When a robot's forearm is set to its zero angle, a 6 mm gauge pin has to pass through something fixed to the elbow and enter a hole in the forearm. This part is the fixed half.

- It sits on a flat elbow pad, 114 mm from the forearm's axis, with two M5 threads 20 mm apart across that axis.
- The pin's line is 91 mm from the line through the threads, along the forearm.
- Between pad and pin stands a fixed collar of 110 mm radius.
- The castings' angular error must be taken up once at assembly; after that the position may never shift.
- Hand loads only; damp, dusty hall.
- 200 a year.

The pad is 4 mm higher than the collar, so a straight flat strip clears it and no bend is needed. I cut it by laser from 6.35 mm S235, 112 x 42 mm, and zinc plate it against the damp. That thickness guides the 6 mm pin over about its own diameter.

The two screw holes are 6 mm for M5 screws. With 0.5 mm of play each way at 20 mm spacing, the strip can swing by 0.05 rad, which moves the pin hole about 4.5 mm to either side. That takes up the castings' error. Once it is set and screwed tight, two 4 mm dowel holes, 12 mm apart between the screws, are reamed through the strip and on into the elbow. From then on the dowels hold the zero, and the strip can come off and go back.

The part in CadQuery (millimetres):

```python
"""Zero pointer. Its underside, on the pad, is z = 0, and z points away from the forearm; y = 0 lies over the forearm's axis, and x runs along it, with the threads at -126 and the pin at -217."""

import cadquery as cq

CLEAR = {3: 3.4, 4: 4.5, 5: 5.5, 6: 6.6, 8: 9, 10: 11, 12: 13.5, 16: 17.5, 20: 22}
ZERO_PIN = 6
ZERO_4 = (-217, 0)

POINTER_BOLT = 5
POINTER_BOLTS = ((-126, 10), (-126, -10))
POINTER = (112, 42, 6.35)
POINTER_DOWELS, POINTER_DOWEL = ((-120, 0), (-132, 0)), 4  # reamed through both pieces, once the pointer is set to the forearm's zero angle and screwed tight

result = (
    cq.Workplane("XY")
    .box(*POINTER, centered=(True, True, False))
    .edges("|Z")
    .fillet(3)
    .translate((POINTER_BOLTS[0][0] + 11 - POINTER[0] / 2, 0, 0))
    .faces(">Z")
    .workplane(origin=(0, 0, 0))
    .pushPoints(POINTER_BOLTS)
    .hole(CLEAR[POINTER_BOLT] + 0.5)
    .faces(">Z")
    .workplane(origin=(0, 0, 0))
    .pushPoints(POINTER_DOWELS)
    .hole(POINTER_DOWEL)
    .faces(">Z")
    .workplane(origin=(0, 0, 0))
    .pushPoints([ZERO_4])
    .hole(ZERO_PIN)
)
```
